On top of a drone's fin we need an end piece that also carries the rudder's upper bearing. Taking it off must free the rudder's upper end, so it has to come away without breaking a bond.

Datum: rudder hinge line, at the fin's upper end; y aft, and x up along the fin. The fin's section there runs from y = -93 to 63, 16.8 thick, rudder included. The fin's spar, 10 across, stands up 12 at y = -62. It has a cross hole for a pressed 3 × 14 pin at x = 6.

The rudder ends 1.5 below the datum. Its 6 mm rod stands up 7.5 at y = 0 and turns 25° each way in a bronze bush: 8 outside, 6 long, with a 12 mm flange 1 thick underneath. At 35 m/s the bearing carries under 20 N sideways. Keep it below 50 high. Rain, sun, -20 to 50 °C. 150 a year.

Since the loads are small, one printed ASA piece can be fairing, socket and bearing housing together. It starts with the fin's own section, 156 mm long, and curves back to a short blunt edge 37.5 mm up.

The spar enters a socket 10.2 mm across and 12.3 mm deep, with about 2 to 3 mm of plastic on each side. The 3 mm pin is tight in the spar but passes the tip through 3.1 mm holes. Driven out, it lets the tip slide up off the spar and the rudder's rod.

The bush is bonded in an 8.1 mm hole, 9 mm deep, which leaves room above the rod's end. Its flange sits in the 1.5 mm gap and keeps the rudder 0.5 mm off.

Two slots in the root, 20 mm deep, save weight between and behind the holes. The piece is printed standing on its flat root, so that the section narrows as it grows.

The part in CadQuery (millimetres):

```python
"""Fin tip."""

import math
import cadquery as cq

trailing = 1.3
pin_d = 3
tail_spar, tail_spar_y = (10, 1.5), -62
fin_tip_rows = [(0, -93, 63, 8), (14, -84, 63, 7.4), (26, -56, 63, 5.5), (34, -5, 63, 3.5), (37.5, 40, 63, 2)]


def blend(rows, at):
    """The row at a station, on smooth curves through the given rows that never overshoot them."""
    k = min(max(sum(row[0] <= at for row in rows) - 1, 0), len(rows) - 2)
    rates = [[(v - u) / (b[0] - a[0]) for u, v in zip(a, b)] for a, b in zip(rows, rows[1:])]
    slopes = [rates[0], *([2 * p * q / (p + q) if p * q > 0 else 0 for p, q in zip(a, b)] for a, b in zip(rates, rates[1:])), rates[-1]]
    step = rows[k + 1][0] - rows[k][0]
    t = (at - rows[k][0]) / step
    return [(1 + 2 * t) * (1 - t) ** 2 * a + t * (1 - t) ** 2 * step * p + t * t * (3 - 2 * t) * b + t * t * (t - 1) * step * q
            for a, b, p, q in zip(rows[k], rows[k + 1], slopes[k], slopes[k + 1])]


def spread(start, end, count):
    return [start + (end - start) * k / (count - 1) for k in range(count)]


def curve(points):
    return cq.Edge.makeSpline(points, parameters=list(range(len(points))))


def foil_height(foil, u, edge=trailing):
    """Height of the upper surface at the share u of the chord."""
    shape = 2.969 * math.sqrt(u) - 1.26 * u - 3.516 * u ** 2 + 2.843 * u ** 3 - 1.036 * u ** 4
    return foil[2] * shape + edge * u


def foil_line(x, foil):
    """The upper surface of a wing section at x, from the leading edge to the trailing edge."""
    chord = foil[1] - foil[0]
    shares = [1 - math.cos(a) for a in spread(0, math.pi / 2, 17)]
    return [cq.Vector(x, foil[0] + chord * u, foil_height(foil, u)) for u in shares]


def even_foil_wire(x, foil):
    """A section with the same shape above and below."""
    upper = foil_line(x, foil)
    lower = [cq.Vector(p.x, p.y, -p.z) for p in reversed(upper)]
    return cq.Wire.assembleEdges([curve(upper), cq.Edge.makeLine(upper[-1], lower[0]), curve(lower)])


tip_socket = 12
rows = fin_tip_rows

stations = [rows[-1][0] * math.sin(a) / math.sin(1.3) for a in spread(0, 1.3, 13)]
sections = [even_foil_wire(x, blend(rows, x)[1:]) for x in stations]

spar_socket = cq.Workplane("YZ").center(tail_spar_y, 0).circle((tail_spar[0] + 0.2) / 2).extrude(tip_socket + 0.3)
front_socket = cq.Workplane("YZ").circle(8.1 / 2).extrude(9)
pin_hole = cq.Workplane("XY", origin=(tip_socket / 2, tail_spar_y, -10)).circle((pin_d + 0.1) / 2).extrude(20)
front_pocket = cq.Workplane("YZ").center(-31, 0).slot2D(44, 8).extrude(20)
rear_pocket = cq.Workplane("YZ").center(20, 0).slot2D(26, 4).extrude(20)

tip = (
    cq.Workplane(obj=cq.Solid.makeLoft(sections))
    .cut(spar_socket)
    .cut(front_socket)
    .cut(pin_hole)
    .cut(front_pocket)
    .cut(rear_pocket)
)

result = tip
```
